Two of these hold the end of a moving cable loop in every robot, one on the turret and one on the lower arm, which makes 800 a year. Each sits on a flat pad with two M5 threads 16 mm apart; in line with them, 56 mm from their midpoint and 46.5 mm above the pad, it must offer a flat seat for a bought saddle clamp, whose two M5 screws are 46 mm apart along that same line and whose 30 mm conduit runs square to it. Allow for a 50 N pull at the conduit's axis, 15 mm above the seat, and for clamp screws that are fitted from above only.

The seat is raised and set aside from the pad, so a strip bent twice into a Z does the job in one piece. I use 2.5 mm DC01, 30 mm wide, which bends to a 2.5 mm inside radius without cracking.

The worst pull is square to the line from the foot's nearer screw head to the conduit: 50 N x 76 mm = 3.8 N m. On a section of 30 x 2.5² / 6 = 31 mm³ that is about 120 MPa, which this steel carries.

The foot is 36 mm long. Its nearer screw stands 12 mm from the outside of the upright, so a cap head clears the bend. The shelf is 68 long and takes both clamp screws with 9 mm left at its end. The sheet is too thin to tap for M5, and nobody can hold a nut underneath, so the shelf has two 6.4 mm holes for press-in clinch nuts. The outline is laser-cut, and those two holes are drilled in a jig.

CAD program (FreeCAD, mm):

```python
"""Loop bracket. The pad is z = 0 and the outside of the upright x = 0, so the midpoint of the pad's threads is at x = -20."""

import math
import FreeCAD as App
import Part
from FreeCAD import Vector

SHEET, BEND_R = 2.5, 2.5
CLEAR = {3: 3.4, 4: 4.5, 5: 5.5, 6: 6.6, 8: 9, 10: 11}

CLINCH_HOLE = 6.4
LOOP_PATH, LOOP_W, LOOP_SCREWS, LOOP_CLAMP = [(-36, 0), (0, 0), (0, 44), (68, 44)], 30, [(-28, 0), (-12, 0)], 36
CLAMP_SPAN = 46


def outline(corners, y):
    """The closed wire through square corners (x, z, radius) at y."""
    points = [Vector(x, y, z) for x, z, _ in corners]
    ends = []
    for k, (_, _, radius) in enumerate(corners):
        p = points[k]
        u = (p - points[k - 1]).normalize()
        v = (points[(k + 1) % len(points)] - p).normalize()
        middle = p + (v - u) * (radius * (1 - math.sqrt(0.5)))
        ends.append((p - u * radius, middle, p + v * radius))
    edges = []
    for k, (start, middle, end) in enumerate(ends):
        if corners[k][2] > 0:
            edges.append(Part.Arc(start, middle, end).toShape())
        edges.append(Part.LineSegment(end, ends[(k + 1) % len(ends)][0]).toShape())
    return Part.Wire(edges)


def folded(path, width):
    """The section, at one edge, of a strip of sheet bent up and out again along path (x, z), which is its underside."""
    a, b, c, d = path
    under = [(*a, 0), (*b, BEND_R + SHEET), (*c, BEND_R), (*d, 0)]
    over = [
        (d[0], d[1] + SHEET, 0),
        (c[0] - SHEET, c[1] + SHEET, BEND_R + SHEET),
        (b[0] - SHEET, b[1] + SHEET, BEND_R),
        (a[0], a[1] + SHEET, 0),
    ]
    return Part.Face(outline(under + over, width / 2))


def drill(spots, z, d):
    """Tools for through holes at spots (x, y) in the sheet whose underside is at z."""
    return [Part.makeCylinder(d / 2, SHEET + 2, Vector(x, y, z - 1)) for x, y in spots]


bracket = folded(LOOP_PATH, LOOP_W).extrude(Vector(0, -LOOP_W, 0))

# screw holes
tools = drill(LOOP_SCREWS, 0, CLEAR[5])

# clinch nut holes
clamp_x, clamp_z = LOOP_PATH[2][0] + LOOP_CLAMP, LOOP_PATH[2][1]
tools += drill([(clamp_x + s * CLAMP_SPAN / 2, 0) for s in (-1, 1)], clamp_z, CLINCH_HOLE)

result = bracket.cut(tools)
Part.show(result)
```
